The foot closes the lower end of a suction pool cleaner, stands on the pool floor, lets in 5 m³/h of water with pebbles to 10 mm, and carries a soft sweeping disc that must turn freely. With heights from the floor and a vertical axis as datum, it holds the barrel's rigid eight-sided flange, which lies level from 34.5 to 38.2 mm, is 117 mm wide, reaches 57.5 mm behind and 64 mm ahead of the axis and has corners of 6 mm radius; and it guides the disc's hub, a 2.8 mm sheet with a 103 mm bore, whose underside rides at 12.4 mm. It bumps into walls in chlorinated water, must not mark a vinyl liner, goes on and off both neighbours by hand, and is needed 50,000 times a year.

Soft contact and fitting by hand both ask for an elastomer, so the foot is injection moulded in TPU. Its upper rim has a groove 4.5 mm deep that is stretched over the flange, with a lead-in on its lip.

The disc runs in a groove 102 mm across and 3.8 mm high, which leaves 1 mm of play on the diameter and 1 mm in height. The lip below it measures 113.4 mm, so it stretches the disc's bore by a tenth as the disc is pushed up the sole's ramps, and then overlaps it by 5.2 mm. A lug on each side keeps the disc from riding up.

Eight slots 10 mm high, six of them 22 mm and two 32 mm wide, give 1960 mm², or 0.7 m/s at full flow. Pebbles of 10 mm just pass. The bumper is cored from below and ribbed, so that only the flange's groove and a 1.8 mm undercut inside the lip have to be stripped off the core.

The model, in build123d:

```python
"""Foot."""

from build123d import *

DISC_BORE_R = 51.5
BUMPER = [(-66.5, 26.5), (-26, 67.5), (26, 67.5), (73, 35)]  # half of the outline
BUMPER_Z, BUMPER_TOP, BUMPER_ROUND, BUMPER_WIDTH = 28, 41, 5, 13.5
FLANGE_Z, FLANGE_TOP, FLANGE_INSET = 34.5, 38.2, 9  # the body's flange lies 4.5 deep in a groove of the bumper
FLANGE_ROUND, FLANGE_LEAD = 6, 1.5  # its corners are round, and flange and lip have a lead-in
NECK_R = 57
FOOT_WALL, FOOT_RIBS, BUMPER_SKIN = 2.8, (10, 30, 50, 115, 140, 167), 3.2  # bumper and lugs are cored from below, and ribbed
GROOVE_R, GROOVE_Z, GROOVE_TOP = DISC_BORE_R - 0.5, 12, 15.8  # the disc's bearing
NECK_BORE_R, THROAT_R = NECK_R - FOOT_WALL, GROOVE_R - FOOT_WALL
LIP_R, LIP_Z, SOLE_R, SOLE_BORE_R = 56.7, 10, GROOVE_R, 46  # the sole enters the disc's bore, and its ramps stretch that by a tenth
SOLE_SLOTS, SOLE_SLOT, SOLE_WIDE_SLOT = 8, 22, 32  # as high as the lip, 2000 mm2 in all
LUG_LENGTH, LUG_Y = 26, 67
RIB = 1.8
BOTTOM = (Align.CENTER, Align.CENTER, Align.MIN)


def figure(*runs, on=Plane.XZ):
    """A closed sketch: a point is a corner, and a list of points a smooth curve through them."""
    runs = [run if isinstance(run, list) else [run] for run in runs]
    with BuildSketch(on) as drawn:
        with BuildLine():
            for run, following in zip(runs, runs[1:] + runs[:1]):
                if len(run) > 1:
                    Spline(run)
                Line(run[-1], following[0])
        make_face()
    return drawn.sketch


def octagon(inset, on, corner=0):
    with BuildSketch(on) as outline:
        Polygon(*[(x, -y) for x, y in BUMPER], *BUMPER[::-1], align=None)
        if inset:
            offset(amount=-inset, kind=Kind.INTERSECTION)
        if corner:
            fillet(outline.vertices(), corner)
    return outline.sketch


step_z, lip = GROOVE_TOP + FOOT_WALL, Plane.XY.offset(FLANGE_TOP)
lugs = [figure((0, way * NECK_BORE_R), (LUG_LENGTH, way * THROAT_R), (LUG_LENGTH, way * LUG_Y), (0, way * LUG_Y), on=Plane.XY.offset(GROOVE_TOP)) for way in (1, -1)]
with BuildPart() as hollow:
    extrude(octagon(BUMPER_SKIN, Plane.XY.offset(GROOVE_TOP), 2), amount=BUMPER_TOP - GROOVE_TOP - FOOT_WALL - 1)
    extrude(octagon(FLANGE_INSET - FOOT_WALL, Plane.XY.offset(FLANGE_Z - FOOT_WALL), FLANGE_ROUND + FOOT_WALL), amount=BUMPER_TOP, mode=Mode.SUBTRACT)
    Cylinder(NECK_R, FLANGE_Z, align=BOTTOM, mode=Mode.SUBTRACT)
    with Locations((FOOT_WALL / 2, 0), (LUG_LENGTH - FOOT_WALL / 2, 0)):
        Box(FOOT_WALL, 2 * LUG_Y, BUMPER_TOP, align=BOTTOM, mode=Mode.SUBTRACT)
    with Locations(*[Rot(0, 0, way * turn) for turn in FOOT_RIBS for way in (1, -1)]):
        Box(2 * NECK_R, RIB, BUMPER_TOP, align=(Align.MIN, Align.CENTER, Align.MIN), mode=Mode.SUBTRACT)
with BuildPart() as foot:
    extrude(octagon(0, Plane.XY.offset(BUMPER_Z)), amount=BUMPER_TOP - BUMPER_Z)
    fillet(foot.edges().filter_by(Plane.XY), BUMPER_ROUND)
    # A lug on each side keeps the disc from riding up
    for lug in lugs:
        extrude(lug, amount=BUMPER_Z + BUMPER_ROUND - GROOVE_TOP, dir=(0, 0, 1))
    revolve(figure((0, 0), (SOLE_R, 0), (LIP_R, LIP_Z + 0.7), (LIP_R, GROOVE_Z), (GROOVE_R, GROOVE_Z),
                   (GROOVE_R, GROOVE_TOP), (NECK_R, GROOVE_TOP), (NECK_R, BUMPER_Z + 1), (0, BUMPER_Z + 1)), Axis.Z)
    revolve(figure((0, 0), (SOLE_BORE_R, 0), (THROAT_R + 1.8, LIP_Z - 1), (THROAT_R, GROOVE_Z), (THROAT_R + 0.3, step_z - 0.3),
                   (NECK_BORE_R - 0.3, step_z), (NECK_BORE_R, FLANGE_Z + 1), (0, FLANGE_Z + 1)), Axis.Z, mode=Mode.SUBTRACT)
    add(hollow.part, mode=Mode.SUBTRACT)
    extrude(octagon(FLANGE_INSET, Plane.XY.offset(FLANGE_Z), FLANGE_ROUND), amount=FLANGE_TOP - FLANGE_Z, mode=Mode.SUBTRACT)
    loft([octagon(BUMPER_WIDTH, lip, 2), octagon(BUMPER_WIDTH, Plane.XY.offset(BUMPER_TOP - FLANGE_LEAD), 2),
          octagon(BUMPER_WIDTH - FLANGE_LEAD, Plane.XY.offset(BUMPER_TOP), 2 + FLANGE_LEAD)], ruled=True, mode=Mode.SUBTRACT)
    # Water and dirt come in through the sole's slots, the widest at the front and the rear
    for k in range(SOLE_SLOTS):
        half = (SOLE_SLOT if k % (SOLE_SLOTS // 2) else SOLE_WIDE_SLOT) / 2
        slot = figure((-half - 0.5, 0), (half + 0.5, 0), (half, LIP_Z), (-half, LIP_Z), on=Plane.YZ.rotated((0, 0, k * 360 / SOLE_SLOTS)))
        extrude(slot, amount=NECK_R, mode=Mode.SUBTRACT)

result = foot.part
```
